- Fairing and motor mount of a drone's left arms, front and rear. Distances are from the aircraft's centre, heights from the arm's axis.
- Root: bonded over a metal sleeve, 46 mm outside and 43.5 inside, from 215 to 233. A 3 mm pin from below, at 224.3, goes through the arm into a 3.1 mm hole in the sleeve.
- A carbon tube, 20 mm across, runs from 199 to 534, 10 up, and carries the bending.
- Motor: axis at 580, base 25 up, four M3 screws on a 25 mm circle. Thrust 43 N, torque 1.25 N m. Three leads enter at 544 from above.
- Speed controller, 42 x 13 x 5.5, on a finned plate 66 x 24 on the aft flank at 455, with screws 58 apart. The fins need the rotor's wash, which comes from above.
- Leads run inside from root to controller to motor, and to a 13 mm lamp board at the tip.
- Rain. 80 a year; printer bed under 400 mm.

The tube takes the bending as far as its end at 534, so up to there the skin only has to hold it, shed the wash and duct the leads. Over the last 46 mm the skin carries the motor by itself: 43 N x 46 mm = 2 N m upward at most, and the motor's torque of 1.25 N m sideways. Together that is 2.3 N m, which is under 5 MPa in the nylon, about a tenth of its strength. I sinter it in PA12 with a 1.2 mm wall, lying on the bed's diagonal, as it is 405 mm long.

The section is 24 mm wide and 36 deep, round on top and narrowing downward, because the wash comes from above. The tube is bonded into a seat at each end and three ribs between. The leads pass below it through holes in the ribs.

Nylon creeps under screws. The motor pod therefore has a solid 3 mm deck with flat recesses above and below, where metal plates spread the clamping load. The pod is open underneath for the screws, with a ledge for a cover.

A blister on the aft flank holds the finned plate upright, out in the wash, with the controller inside. The blister makes left and right arms different pieces.

The model, in CadQuery:

```python
"""Left arm."""

import math
import cadquery as cq

MOTOR_REACH = 580  # body centre to rotor axis
BOND = 0.15  # glue line
PLAY = 0.3  # between printed pieces
SHEET = 2  # metal plates above and below the pod's deck
CLEAR = {2: 2.4, 2.5: 2.9, 3: 3.4, 4: 4.5, 5: 5.5}  # clearance holes
INSERT_D, INSERT_L, BOSS_D = 4, 4, 9  # M3 heat-set inserts and their bosses
ROOT, ROOT_R = 206, 31  # arm sockets: centre to mouth, radius at the mouth
RIB = 2  # webs and bulkheads
LIGHT_D, PCB = 13, 1.6  # light boards
COLLAR_W = 9
SLEEVE_D = 46
SLEEVE_L = 18
SLEEVE_BORE = 43.5
LOCK_PIN, LOCK_PIN_AT, LOCK_PIN_R, LOCK_HOLE = (3, 8), 9, 27.5, 3.1  # from below through arm and sleeve: sets the rotor upright, and backs up the bond
ARM_FACE = COLLAR_W + PLAY
ARM_ROWS = [
    (ROOT + ARM_FACE, -31, 31, -31, 31, 2, 0),
    (231, -27, 27, -26, 28, 2, 2),
    (250, -21, 21, -20, 26, 2, 5),
    (272, -16, 16, -15, 25, (2, 1.8), 9),
    (300, -13, 13, -12, 24, (2, 1.6), 12),
    (330, -12, 12, -12, 24, (2, 1.5), 12),
    (505, -12, 12, -13, 24, (2, 1.5), 12),
    (530, -13, 13, -12, 24, (2.4, 1.5), 12),
    (552, -17, 17, -5, 24, (3, 1.7), 13),
    (574, -21, 21, 6, 24, (3.5, 2.4), 15),
]
ARM_WALL = 1.2
SPAR_D, SPAR_BORE, SPAR_X, SPAR_Z = 20, 18, (199, 534), 10  # carbon tube from inside the metal sleeve to the pod
SPAR_RIBS, SPAR_RIB, SPAR_SEAT, SPAR_WALL = (300, 400, 505), 3, 6, 1.5  # it is bonded into these and into a seat at each end
POD_D, POD_Z, POD_EDGE = 48, (4.5, 25), (3, 0.6)
SEAT_D, SEAT_PROUD, MOTOR_PCD = 36, 0.2, 25  # four M3 on a 25 mm circle
POD_DECK = 3
BACKING_W = 33
POD_WINDOW = (14, 10)
COVER_D, COVER_W, COVER_T, COVER_SCREW_Y, COVER_LEDGE, COVER_RIB = 43, 37, 1.5, 19, 2, 7  # closes the pod from below
ESC, ESC_Z = (42, 13, 5.5), -3.2  # the speed controller lies beside the arm's keel, on the heat spreader
SPREADER_AT, SPREADER_SIZE, SPREADER_SCREW_X = (455, 14), (66, 24, 1.5), 29  # on the aft flank, under the middle of the blade, where the wash is 7 m/s in a hover
BLISTER_L, BLISTER_T, BLISTER_OPENING = (68, 104), 2, (48, 14)  # carries the spreader: its length at the face and at the root
KEEL_WAY, ROOT_WAY = (7.6, -4.8), (8, 5.2, -6)  # the leads run under the spar: bore and height in the ribs; bore, y and height in the root
TIP_LENS_D = 16
TIP_LENS_AT = (MOTOR_REACH + 21.5, 0, 14)
GROMMET_T, LEAD_GROMMET = 1.5, (12, 8, 16, 2)  # hole, bore, flange, its thickness
LEAD_GROMMET_AT = (544, 0, POD_Z[1] - 0.5)
SIDES = (1, -1)  # right, left
NESTED = 45  # the arm lies flat, corner to corner in the powder bed
LOCK = (ROOT + ARM_FACE + LOCK_PIN_AT, 0, -LOCK_PIN_R)
COVER = (MOTOR_REACH, 0, POD_Z[0] + COVER_T)
COVER_SCREWS = [(0, side * COVER_SCREW_Y) for side in SIDES]
FLANK = (*SPREADER_AT, 0)  # on XZ: y up, z into the arm
SPREADER_SCREWS = [(side * SPREADER_SCREW_X, 0) for side in SIDES]


def section_wire(x, y0, y1, z0, z1, fullness, mid):
    """The outline across X at x: y0 to y1 wide at height mid, z0 to z1 high. Fullness 2 is an ellipse, less a teardrop, more a rounded square."""
    y, half, edges = (y0 + y1) / 2, (y1 - y0) / 2, []
    for high, power in zip((z1 - mid, z0 - mid), fullness):
        turns = [k * math.pi / 200 for k in range(201)]
        rise = [math.sin(t) ** (2 / power) if 0 < k < 200 else 0 for k, t in enumerate(turns)]
        fine = [cq.Vector(x, y + half * math.copysign(abs(math.cos(t)) ** (2 / power), math.cos(t)), mid + high * r) for t, r in zip(turns, rise)]
        run = [0]
        for a, b in zip(fine, fine[1:]):
            run.append(run[-1] + (b - a).Length)
        points = [fine[0]]
        for k in range(1, 12):
            s = run[-1] * k / 12
            i = sum(r <= s for r in run) - 1
            points.append(fine[i] + (fine[i + 1] - fine[i]) * ((s - run[i]) / (run[i + 1] - run[i])))
        points.append(fine[-1])
        ways = [cq.Vector(0, 0, way * high).normalized() * (run[-1] / 12) for way in SIDES]
        edges.append(cq.Edge.makeSpline(points, tangents=ways, parameters=list(range(13)), scale=False))
    return cq.Wire.assembleEdges(edges)


def evened(rows):
    """Rows at even steps, on curves that pass through the given ones and never overshoot them."""
    flat = [(*r[:5], *(r[5] if isinstance(r[5], tuple) else (r[5], r[5])), r[6]) for r in rows]
    steps = [math.hypot(b[0] - a[0], max(abs(v - u) for u, v in zip(a[1:5], b[1:5]))) for a, b in zip(flat, flat[1:])]
    rates = [[(v - u) / h for u, v in zip(a, b)] for a, b, h in zip(flat, flat[1:], steps)]
    slopes = [rates[0], *([2 * p * q / (p + q) if p * q > 0 else 0 for p, q in zip(a, b)] for a, b in zip(rates, rates[1:])), rates[-1]]
    out, count = [], max(round(sum(steps) / 14), 16)
    for i in range(count):
        s, k = i * sum(steps) / (count - 1), 0
        while k < len(steps) - 1 and s > steps[k]:
            s, k = s - steps[k], k + 1
        t, h = s / steps[k], steps[k]
        r = [(1 + 2 * t) * (1 - t) ** 2 * a + t * (1 - t) ** 2 * h * p + t * t * (3 - 2 * t) * b + t * t * (t - 1) * h * q for a, b, p, q in zip(flat[k], flat[k + 1], slopes[k], slopes[k + 1])]
        out.append((*r[:5], (r[5], r[6]), r[7]))
    return out


def lofted(rows, wall=0.0):
    """A smooth solid along X through rows; with wall, the room inside it."""
    if wall:
        near = [(rows[max(k - 1, 0)], rows[min(k + 1, len(rows) - 1)]) for k in range(len(rows))]
        rows = [(r[0], *(r[i] + wall * math.hypot(1, (b[i] - a[i]) / (b[0] - a[0])) * (1 if i % 2 else -1) for i in range(1, 5)), *r[5:]) for r, (a, b) in zip(rows, near)]
    return cq.Workplane(obj=cq.Solid.makeLoft([section_wire(*r) for r in evened(rows)]))


def backing_outline(grow):
    return cq.Sketch().circle(SEAT_D / 2 + grow).rect(BACKING_W + 2 * grow, BACKING_W + 2 * grow, mode="i")


def cover_outline(grow):
    return cq.Sketch().circle(COVER_D / 2 + grow).rect(COVER_W + 2 * grow, 2 * COVER_D, mode="i")


def blister(wall, face):
    """The swelling on the flank of a right arm, less wall at its sides and face at its face."""
    (x, y), (top, root), height = SPREADER_AT, BLISTER_L, SPREADER_SIZE[1] - 2 * wall
    return (
        cq.Workplane("XY", origin=(0, 0, -height / 2))
        .polyline([(x - root / 2 + 2 * wall, 0), (x + root / 2 - 2 * wall, 0), (x + top / 2, y - face), (x - top / 2, y - face)])
        .close()
        .extrude(height)
    )


def right_arm():
    low, high = POD_Z
    motor, mouth = (MOTOR_REACH, 0, high), (ROOT + ARM_FACE, 0, 0)
    (start, end), floor, boss, deck = SPAR_X, ROOT + ARM_FACE + SLEEVE_L + 0.5, SLEEVE_BORE / 2 - BOND, high - SHEET - POD_DECK
    ledge = low + COVER_T + COVER_LEDGE

    pod = (
        cq.Workplane("XY", origin=(MOTOR_REACH, 0, low))
        .circle(POD_D / 2)
        .extrude(high - SEAT_PROUD - low)
        .faces("<Z").edges().fillet(POD_EDGE[0])
        .faces(">Z").edges().fillet(POD_EDGE[1])
    )

    room = (
        lofted(ARM_ROWS, ARM_WALL)
        .union(blister(ARM_WALL, BLISTER_T))
        .cut(cq.Workplane("XZ", origin=FLANK).pushPoints(SPREADER_SCREWS).circle(BOSS_D / 2).extrude(INSERT_L + 3))
        .cut(cq.Workplane("YZ", origin=(floor + RIB, 0, 0)).circle(ROOT_R + 2).extrude(-2 * SLEEVE_L))  # solid round the sleeve
        .cut(cq.Workplane("XY").pushPoints([(x, 0) for x in SPAR_RIBS]).box(SPAR_RIB, 60, 60))
        .cut(cq.Workplane("XY", origin=(end - SPAR_SEAT, 0, 0)).box(SPAR_SEAT + RIB, 60, 60, centered=(False, True, True)))
        .cut(cq.Workplane("XY", origin=motor).circle(POD_D / 2 - 1).extrude(-40))
    )

    arm = (
        lofted(ARM_ROWS)
        .union(pod)
        .union(blister(0, 0))
        .union(cq.Workplane("XY", origin=LEAD_GROMMET_AT).circle(LEAD_GROMMET[2] / 2 + 1.5).extrude(-5))
        .cut(room)
        .cut(cq.Workplane("YZ", origin=mouth).cylinder(2 * SLEEVE_L + 1, SLEEVE_D / 2 + BOND))
        .cut(cq.Solid.makeCone(SLEEVE_D / 2 + 0.8, SLEEVE_D / 2, 0.8, cq.Vector(*mouth), cq.Vector(1, 0, 0)))
    )

    # boss that carries the spar into the sleeve
    length = floor + 1 - start
    carrier = (
        cq.Workplane("YZ", origin=(start, 0, 0))
        .circle(boss)
        .circle(boss - SPAR_WALL)
        .extrude(length)
        .union(cq.Workplane("YZ", origin=(start, 0, 0)).rect(RIB, 2 * boss - SPAR_WALL).extrude(length))
        .union(cq.Workplane("YZ", origin=(start, 0, SPAR_Z)).circle(SPAR_D / 2 + SPAR_WALL - 0.2).extrude(length))
    )
    arm = (
        arm.union(carrier)
        .cut(cq.Workplane("YZ", origin=(end, 0, SPAR_Z)).circle(SPAR_D / 2 + BOND).extrude(start - end))
        .cut(cq.Workplane("YZ", origin=(end, 0, SPAR_Z)).cylinder(2 * RIB + 2, SPAR_BORE / 2 - 1))
    )

    for side in SIDES:
        arm = arm.cut(cq.Workplane("YZ", origin=(floor, side * ROOT_WAY[1], ROOT_WAY[2])).cylinder(2 * RIB + 2, ROOT_WAY[0] / 2))
    for x in (*SPAR_RIBS, end - RIB):
        arm = arm.cut(cq.Workplane("YZ", origin=(x, 0, KEEL_WAY[1])).cylinder(SPAR_SEAT + 2 * RIB, KEEL_WAY[0] / 2))
    arm = arm.cut(cq.Workplane("XY", origin=LOCK).cylinder(2 * LOCK_PIN[1], LOCK_HOLE / 2))

    opening = (
        cq.Workplane("XZ", origin=FLANK)
        .center(0, ESC_Z)
        .rect(*BLISTER_OPENING)
        .extrude(ESC[2] + 1)
        .edges("|Y")
        .fillet(2)
    )
    arm = arm.cut(opening).cut(
        cq.Workplane("XZ", origin=FLANK).pushPoints(SPREADER_SCREWS).circle(INSERT_D / 2).extrude(INSERT_L + 1.5)
    )

    arm = (
        arm.cut(cq.Workplane("XY", origin=motor).circle(SEAT_D / 2 + PLAY).extrude(-SHEET))
        .cut(
            cq.Workplane("XY", origin=motor)
            .polarArray(MOTOR_PCD / 2, 45, 360, 4)
            .circle(CLEAR[3] / 2)
            .extrude(-(2 * SHEET + POD_DECK))
        )
        .cut(cq.Workplane("XY", origin=COVER).placeSketch(cover_outline(PLAY)).extrude(-2 * low - COVER_T))
        .cut(cq.Workplane("XY", origin=COVER).placeSketch(backing_outline(PLAY)).extrude(deck - low - COVER_T))
        .cut(
            cq.Workplane("XY", origin=(MOTOR_REACH, 0, ledge))
            .placeSketch(cover_outline(0).push(COVER_SCREWS).rect(COVER_RIB, COVER_RIB, mode="s"))
            .extrude(deck - SHEET - ledge)
        )
        .cut(
            cq.Workplane("XY", origin=(MOTOR_REACH - POD_D / 2 - 2, 0, ledge))
            .box(POD_D / 2 + 2, *POD_WINDOW, centered=(False, True, False))
        )
        .cut(cq.Workplane("XY", origin=COVER).pushPoints(COVER_SCREWS).circle(0.85).extrude(6))
    )

    x, y, z = LEAD_GROMMET_AT
    return (
        arm.cut(cq.Workplane("XY", origin=LEAD_GROMMET_AT).circle(LEAD_GROMMET[0] / 2).extrude(-5))
        .cut(cq.Workplane("XY", origin=(x, y, z - GROMMET_T)).circle(LEAD_GROMMET[2] / 2 + 0.2).extrude(-5))
        .cut(cq.Workplane("YZ", origin=TIP_LENS_AT).circle(TIP_LENS_D / 2 + BOND).extrude(5))
        .cut(cq.Workplane("YZ", origin=TIP_LENS_AT).cylinder(2 * PCB, LIGHT_D / 2 + BOND))
        .cut(cq.Workplane("YZ", origin=TIP_LENS_AT).cylinder(12, 2.5))
    )


result = right_arm().mirror("XZ").rotate((0, 0, 0), (0, 0, 1), NESTED)
```
